- Links a humanoid's hip to its thigh: swings sideways on the hip and holds two drives.
- Datum: roll axis along y (backward) at x = z = 0; z up.
- Hip block: faces at y = -54 and 34; enters from behind. Its front journal runs in a flanged bush, 23 mm outside, seated at y = -55.6. A 102 mm gear on its back, at y = 34 to 44, meshes with the roll drive's pinion.
- Separate rear bearing plate: seats at y = 45.6, on 12 mm spigots at x = ±39, z = -49, with an M6 screw in each.
- Both drives: 86 mm case, 70 mm barrel, eight M4 threads on 78 mm.
- Roll drive: axis along y at z = -94, step at y = 9, output to the rear. Its 94 mm pinion turns at y = 34 to 44.
- Yaw drive: axis on z, step at z = -184, output down.
- Side covers: M3 screws at z = -94 and -158, y = 2 and 18.
- Gear force 3.4 kN at y = 39; body weight 461 N, with shocks.
- 600 a year.

Two bores at right angles, a front bearing and a rear support have to stay in line under gear load. One A356 investment casting joins them. Its module bores are cast 2 mm small and then machined.

The front cheek is 8 mm thick. The back stays open, since the hip block enters from there. Two posts carry the separate rear plate and fill the corners beside the pinion. About 90% of the gear force reaches that plate: 2.9 kN sideways and 1.05 kN upward. Its bearing stands 49 mm above the posts, so the sideways part also tips the plate. The worse post takes 1.45 kN sideways and 1.05 / 2 + 2.9 × 49 / 78 = 2.35 kN upward. At 40 mm from the ring, and counting only a core of about 16 × 18 mm, bending gives 1,450 × 40 / 864 + 2,350 × 40 / 768 = 190 MPa. Heat-treated A356 yields near 200, so the posts need the gussets below them. With 25 mm of that 4 mm wall counted, the section modulus against the upward force is 1,540 mm³, and the stress falls to 67 + 61 = 128 MPa.

Each drive sits in a ring 12 mm thick. Side walls of 4 mm tie the two rings together, 1 mm clear of the drive's case, and run up under the posts as gussets.

Short bars reach out from the walls to the covers and take their screws.

CAD program (CadQuery, mm):

```python
"""Hip yoke."""

import math
import cadquery as cq

HIP_Y = -10
YAW_DROP = 209  # hip to the face of the yaw output
CASE, BARREL, RING, RING_CIRCLE, RING_SCREW, RING_SCREWS = 86, 70, 12, 78, 4, 8  # of the large module
SHOULDER = 25  # output face to the step on which a link's ring is screwed
SLIP = 0.04  # play of a turned pilot
LEAD_IN = 0.4
PITCH = {2: 0.4, 2.5: 0.45, 3: 0.5, 4: 0.7, 5: 0.8, 6: 1, 12: 1}  # M12 is a fine thread
CLEAR = {2: 2.4, 2.5: 2.9, 3: 3.4, 4: 4.5, 5: 5.5, 6: 6.6}


def tap(at, way, d, depth):
    """What a drill and a tap take away for a blind thread."""
    r, core, deep = d / 2, (d - PITCH[d]) / 2, depth + 2 * PITCH[d]
    outline = [(0, 0), (r, 0), (r, depth), (core, depth), (core, deep), (0, deep + 0.6 * core)]
    tool = cq.Workplane("XZ").polyline(outline).close().revolve(360, (0, 0, 0), (0, 1, 0))
    return tool.val().moved(cq.Location(cq.Plane(origin=at, normal=way)))


def slab(plane, start, end, points):
    """An outline extruded from start to end along the axis across its plane. A third number at a corner is its radius."""
    outline = cq.Sketch().polygon([p[:2] for p in (*points, points[0])])
    for p in points:
        if len(p) > 2:
            outline = outline.reset().vertices(cq.NearestToPointSelector((p[0], p[1], 0))).fillet(p[2])
    way = -1 if plane == "XZ" else 1
    return cq.Workplane(plane).workplane(offset=way * start).placeSketch(outline.reset()).extrude(way * (end - start))


def section(z, x0, x1, y0, y1, n_back, n_front, mid):
    """The outline across Z at z: x0 to x1 wide at depth mid, y0 to y1 deep. n: 2 an ellipse, 3 full, 6 nearly square."""
    x, half, edges = (x0 + x1) / 2, (x1 - x0) / 2, []
    for high, power in ((y1 - mid, n_back), (y0 - mid, n_front)):
        turns = [k * math.pi / 400 for k in range(401)]
        rise = [abs(math.sin(t)) ** (2 / power) if 0 < k < 400 else 0 for k, t in enumerate(turns)]
        fine = [cq.Vector(x + half * math.copysign(abs(math.cos(t)) ** (2 / power), math.cos(t)), mid + high * r, z) for t, r in zip(turns, rise)]
        run = [0]
        for a, b in zip(fine, fine[1:]):
            run.append(run[-1] + (b - a).Length)
        points = [fine[0]]
        for k in range(1, 12):
            s = run[-1] * k / 12
            i = sum(length <= s for length in run) - 1
            points.append(fine[i] + (fine[i + 1] - fine[i]) * ((s - run[i]) / (run[i + 1] - run[i])))
        points.append(fine[-1])
        ways = [cq.Vector(0, math.copysign(run[-1] / 12, way * high), 0) for way in (1, -1)]
        edges.append(cq.Edge.makeSpline(points, tangents=ways, parameters=list(range(13)), scale=False))
    return cq.Wire.assembleEdges(edges)


def even(rows, least):
    """Rows at even steps, on curves that pass through the given ones and never overshoot them: a loft through uneven sections bulges."""
    flat = [(*r[:5], *(r[5] if isinstance(r[5], tuple) else (r[5], r[5])), r[6]) for r in rows]
    steps = [math.hypot(b[0] - a[0], max(abs(v - u) for u, v in zip(a[1:5], b[1:5]))) for a, b in zip(flat, flat[1:])]
    rates = [[(v - u) / h for u, v in zip(a, b)] for a, b, h in zip(flat, flat[1:], steps)]
    slopes = [rates[0], *([2 * p * q / (p + q) if p * q > 0 else 0 for p, q in zip(a, b)] for a, b in zip(rates, rates[1:])), rates[-1]]
    out, count = [], max(min(round(sum(steps) / 18), 26), least)
    for i in range(count):
        s, k = i * sum(steps) / (count - 1), 0
        while k < len(steps) - 1 and s > steps[k]:
            s, k = s - steps[k], k + 1
        t, h = s / steps[k], steps[k]
        out.append([(1 + 2 * t) * (1 - t) ** 2 * a + t * (1 - t) ** 2 * h * p + t * t * (3 - 2 * t) * b + t * t * (t - 1) * h * q for a, b, p, q in zip(flat[k], flat[k + 1], slopes[k], slopes[k + 1])])
    return out


def laid(skin, mid, depth):
    """The rows that lie so deep under a skin."""
    rows = [(*r, mid) for r in skin]
    near = [(rows[max(k - 1, 0)], rows[min(k + 1, len(rows) - 1)]) for k in range(len(rows))]
    rows = [(r[0], *(r[i] + depth * math.hypot(1, (b[i] - a[i]) / (b[0] - a[0])) * (1 if i % 2 else -1) for i in range(1, 5)), *r[5:]) for r, (a, b) in zip(rows, near)]
    return even(rows, 10)


def hull(skin, mid, depth=0):
    """The solid whose surface lies so deep under a skin."""
    return cq.Solid.makeLoft([section(*r) for r in laid(skin, mid, depth)])


def on_skin(body, start, way):
    """Where a line from inside meets the surface of a hull, and the outward normal there."""
    line = cq.Edge.makeLine(start, start + way * 100)
    point = max((v.Center() for v in line.intersect(body).Vertices()), key=lambda p: p.dot(way))
    spot = cq.Vertex.makeVertex(*point.toTuple())
    normal = min(body.Faces(), key=lambda f: f.distance(spot)).normalAt(point).normalized()
    return point, normal if normal.dot(way) > 0 else -normal


def both(*half):
    """A symmetric outline from the corners of one half."""
    return (*half, *((-p[0], *p[1:]) for p in half[::-1]))


WALL = 2.5  # of cast and moulded covers


def even_rows(*rows):
    """Rows of a skin that is symmetric from left to right: (place, half width, front, back, fullness)."""
    return tuple((z, -half, half, front, back, n) for z, half, front, back, n in rows)


THIGH_SKIN = ((34, -44, 47, -62, 56, 3), (0, -48, 57, -67, 62, 3), (-40, -53, 58, -69, 67, 3), *even_rows((-80, 57, -69, 68, (3, 2.8)), (-118, 56, -67, 66, (3, 2.7)),
              (-160, 52.5, -62, 57, (3, 2.8)), (-YAW_DROP, 46.7, -55, 47.5, (3.5, 3)), (-245, 43, -50, 40, (5, 3.4)), (-288, 42, -45, 37, (5, 4))))[::-1]
THIGH_MID = 10
YOKE_FLOOR = -YAW_DROP + SHOULDER
YOKE_BARS = (-94, -158)
SIDE_SCREW = 8

HIP_HALF = 44
HIP_BUSH = (23, 9.5, 30, 1.5)
HIP_CHEEK = 8
END_PLAY = 0.1
GEAR_MODULE = 2
GEAR_TEETH = 49
PINION_TEETH = 45
GEAR_WIDE = 10
ROLL_REACH = GEAR_MODULE * (GEAR_TEETH + PINION_TEETH) // 2
HIP_GAP = HIP_HALF + END_PLAY + HIP_BUSH[3]
YOKE_FRONT, YOKE_BACK = HIP_Y - HIP_GAP, HIP_Y + HIP_GAP + GEAR_WIDE  # inner faces of the two cheeks
YOKE_RING = HIP_Y + HIP_HALF - SHOULDER  # the roll module's seat
ROLL_SEAT = cq.Workplane("XZ", origin=(0, YOKE_RING, -ROLL_REACH))
YAW_SEAT = cq.Workplane("XY", origin=(0, 0, YOKE_FLOOR))  # large, since its bearing carries the whole leg's bending moment
YOKE_IN, YOKE_WALL = CASE / 2 + 1, 4  # the two walls that tie the yaw ring to it
YOKE_OUT = YOKE_IN + YOKE_WALL
YOKE_POSTS, POST_SPIGOT = ((39, -49), (-39, -49)), (12, 3.2)  # they carry the rear cheek, and with it the force of the gear's teeth
POST = ((30, -56, 3), (30, -45, 5), (38, -40, 7), (YOKE_OUT, -43, 7), (YOKE_OUT, -61), (38, -62, 3))  # their section fills the corner between gear and pinion; the wall below is their gusset
YOKE_BAR = ((19.5, -53), (30, -51), (30, -66), (25, -66), (19.5, -62))  # the section of the two that carry the front one
BAR_GUSSET = ((29, -42), (YOKE_IN, YOKE_RING - RING), (29, YOKE_RING - RING))  # from above: it spreads each bar's root to its post
YOKE_CHEEK, YOKE_LEAN = both((21, 21, 20), *YOKE_BAR[1:], (16, -30, 12)), ((0, 30), (0, -23), (7.5, -46), (9, -70))  # its outline, and how far its legs lean back under the thigh's shell


def ring_body(seat):
    return seat.circle((CASE + 1) / 2).extrude(RING)


def ring_seat(seat):
    """The bore of a link's ring, with its lead-in, and the holes for the module's screws."""
    bore = seat.circle(BARREL / 2).extrude(RING + 0.5)
    mouth = cq.Solid.makeCone(BARREL / 2 + LEAD_IN, BARREL / 2, LEAD_IN, seat.plane.origin, seat.plane.zDir)
    screws = seat.polarArray(RING_CIRCLE / 2, 22.5, 360, RING_SCREWS).circle(CLEAR[RING_SCREW] / 2).extrude(RING + 0.5)
    return bore.union(mouth).union(screws)


def yoke_lean(behind):
    """The front cheek's face from the side, moved back by so much."""
    return [(YOKE_FRONT - HIP_CHEEK + y + behind, z) for y, z in YOKE_LEAN]


def hip_yoke_side():
    """The wall, post and gusset on the side of positive x."""
    (x, z), (spigot, long), back = YOKE_POSTS[0], POST_SPIGOT, YOKE_RING - RING
    wall = slab("YZ", YOKE_IN, YOKE_OUT, [(back, -70), (back, -59), (YOKE_BACK - 1, -59), (24, -86, 10), (24, -150), (-12, -150), (-12, -110)])
    foot = slab("XZ", -12, 24, [(YOKE_IN, -150), (YOKE_OUT, -150), (YOKE_OUT - 0.5, -163), (YOKE_OUT - 3, YOKE_FLOOR), (34, YOKE_FLOOR),
                                (34, YOKE_FLOOR + RING), (41, YOKE_FLOOR + RING), (YOKE_IN - 1, -160)])
    post = slab("XZ", back, YOKE_BACK, POST)
    pin = cq.Workplane("XZ", origin=(x, YOKE_BACK, z)).circle((spigot - SLIP) / 2).extrude(-long).faces(">Y").chamfer(LEAD_IN)
    gusset = slab("XY", YOKE_BAR[2][1], YOKE_BAR[1][1], BAR_GUSSET)
    return wall.union(foot).union(post).union(pin).union(gusset)


def hip_yoke_casting():
    front, (x, z) = YOKE_FRONT - HIP_CHEEK, YOKE_POSTS[0]
    profile = [*yoke_lean(0), (YOKE_RING, -70), (YOKE_RING, -51), (YOKE_FRONT + 16, -51, 8), *yoke_lean(HIP_CHEEK)[1::-1]]
    yoke = slab("XZ", front, YOKE_RING - 1, YOKE_CHEEK).intersect(slab("YZ", -40, 40, profile))
    yoke = yoke.union(ring_body(ROLL_SEAT)).union(ring_body(YAW_SEAT))
    yoke = yoke.union(slab("XZ", YOKE_RING - RING, YOKE_RING, both((18, -54), (x - 6, z - 3), (x + 7, z), (YOKE_OUT, -70), (YOKE_OUT, -ROLL_REACH - 28), (30, -ROLL_REACH - 30))))
    side = hip_yoke_side()
    yoke = yoke.union(side).union(side.mirror("YZ"))

    # bars across the link that end on the inside of its covers
    inside = hull(THIGH_SKIN, THIGH_MID, WALL + 0.2)
    for level in YOKE_BARS:
        middle = cq.Workplane("XY", origin=(0, THIGH_MID, level))
        bar = middle.box(140, 26, 9).cut(middle.box(2 * YOKE_OUT - 2, 80, 20))
        yoke = yoke.union(bar.intersect(inside))
    return yoke


def make_hip_yoke():
    front, r = YOKE_FRONT - HIP_CHEEK, HIP_BUSH[0] / 2
    yoke = hip_yoke_casting().cut(ring_seat(ROLL_SEAT)).cut(ring_seat(YAW_SEAT))

    # the bush's bore in the front cheek, with a lead-in on the inner face
    yoke = yoke.cut(cq.Workplane("XZ", origin=(0, front, 0)).circle(r).extrude(-HIP_CHEEK - 1))
    yoke = yoke.cut(cq.Workplane(obj=cq.Solid.makeCone(r - 1, r + LEAD_IN + 1, LEAD_IN + 2, cq.Vector(0, YOKE_FRONT - LEAD_IN - 1, 0), cq.Vector(0, 1, 0))))

    for x, z in YOKE_POSTS:
        yoke = yoke.cut(cq.Workplane(obj=tap(cq.Vector(x, YOKE_BACK + POST_SPIGOT[1], z), cq.Vector(0, -1, 0), 6, 16.5)))

    # threads under the side screws of the covers
    skin = hull(THIGH_SKIN, THIGH_MID)
    for z in YOKE_BARS:
        for y in (THIGH_MID - SIDE_SCREW, THIGH_MID + SIDE_SCREW):
            for s in (1, -1):
                p, n = on_skin(skin, cq.Vector(0, y, z), cq.Vector(s, 0, 0))
                yoke = yoke.cut(cq.Workplane(obj=tap(p - n * (WALL - 0.5), -n, 3, 13)))
    return yoke


result = make_hip_yoke()
```
